- Job: guide a drone's battery as it is lowered by hand, and carry one side of it in flight.
- Datum: the middle of the upright inner face of an aluminium rail. The face is 50 mm high and the rail's wall is 4 mm thick.
- Battery: its side is 30 mm from the rail's face. An upright rib on it is 48 mm wide and 6 mm proud, centred on the datum. The rib's lower end tapers by 3 mm on each side.
- The battery hangs by a shoulder, 9 mm deep and 68 mm wide, whose underside belongs 38 mm above the datum.
- Load: half of a 7.2 kg pack in a 4 g landing, about 140 N down.
- Room along the rail: 40 mm to each side of the datum.
- Rain and fertiliser dust; changed many times a day, often without looking.
- 2,000 a year.

The part must catch a heavy pack that arrives a little aside, then hold it closely. I make an open channel: a 4 mm back plate on the rail and two 3 mm walls that reach out to the pack. Their edges stop 0.4 mm from its side, and they leave nearly the same play beside the rib.

Over the top 7 mm the walls flare by 4 mm, both along the rail and away from the pack. With the rib's own taper, that leads the pack in.

The shoulder rests on the walls' upper ends. They offer roughly 32 mm², so 140 N makes about 4 MPa. Injection-moulded PA6-GF30 carries that easily and doesn't corrode. The walls have 0.6° of draft and leave the mould toward the pack.

Four M4 screws hold the plate, 32 mm apart along the rail and 28 mm in height. Their heads lie in the channel, clear of the rib.

The part in FreeCAD (millimetres):

```python
"""Battery guide. A channel for the battery's rib, its mouth flared both ways; origin on the rail's inner face."""

import math
import FreeCAD as App
import Part
from FreeCAD import Vector

PIN_DRAFT = 0.6
ARM_Z = 430
CORNERS = [(1, -1), (-1, -1), (1, 1), (-1, 1)]
RAIL_IN = 130
BATTERY = (200, 126)
GUIDE_TOP = 468
GUIDE_T = 4
GUIDE_SCREWS = (16, 14)
GUIDE_FLARE = 4
LEAD_IN = 30
GUIDE_PLAY = 0.4
PACK_RIB = 24
X = Vector(1, 0, 0)
Z = Vector(0, 0, 1)


def tan(a):
    return math.tan(math.radians(a))


def grown(points, grow):
    """A polygon's corners, with every side moved outward by so much."""
    c = [Vector(x, y, 0) for x, y in points]
    ways = [(b - a).normalize() for a, b in zip(c, c[1:] + c[:1])]
    turns = list(zip(ways[-1:] + ways[:-1], ways))
    out = math.copysign(grow, grow * sum(a.cross(b).z for a, b in turns))
    moved = [at + (a + b).cross(Z) * (out / (1 + a.dot(b))) for at, (a, b) in zip(c, turns)]
    return [(v.x, v.y) for v in moved]


def slab(points, low, high):
    """An outline in x and z, extruded along y from low to high."""
    corners = [Vector(x, low, z) for x, z in points]
    return Part.Face(Part.makePolygon(corners + corners[:1])).extrude(Vector(0, high - low, 0))


def drafted(points, start, end, angle):
    """A slab along x that has this outline at its start, and narrows toward its end; with a negative angle it widens."""
    less = abs(end - start) * tan(angle)
    wires = []
    for x, outline in ((start, points), (end, grown(points, -less))):
        corners = [Vector(x, y, z) for y, z in outline]
        wires.append(Part.makePolygon(corners + corners[:1]))
    return Part.makeLoft(wires, True, True)


def guide_back():
    """The edge of a guide that faces the rail, in x and z."""
    face = BATTERY[0] / 2 + GUIDE_PLAY - RAIL_IN
    return [(face + 5, -45), (0, -25), (0, 25), (-11, GUIDE_TOP - ARM_Z + 0.3)]


face, top, half = BATTERY[0] / 2 + GUIDE_PLAY - RAIL_IN, GUIDE_TOP - ARM_Z, PACK_RIB + GUIDE_PLAY
throat, outer = top - GUIDE_FLARE / tan(LEAD_IN), half + 3

side = slab([(face, -45), *guide_back(), (face + GUIDE_FLARE, top + 0.3), (face, throat)], -40, 40)
arms = []
for s in (1, -1):
    arm = drafted([(s * y, z) for y, z in ((half, -44.5), (outer, -44.5), (outer, throat - 1), (outer + GUIDE_FLARE + 0.5, top - 0.1), (half + GUIDE_FLARE, top - 0.1), (half, throat))], face, 0, -PIN_DRAFT)
    arms.append(arm.common(side))

back = slab([(-GUIDE_T, -24.5), *guide_back()[1:], (-14, top - 2), (-GUIDE_T, 24)], -half - 1, half + 1)
guide = back.multiFuse(arms).removeSplitter()
holes = [Part.makeCylinder(4.5 / 2, GUIDE_T, Vector(0, a * GUIDE_SCREWS[0], b * GUIDE_SCREWS[1]), -X) for a, b in CORNERS]

result = guide.cut(holes)
Part.show(result)
```
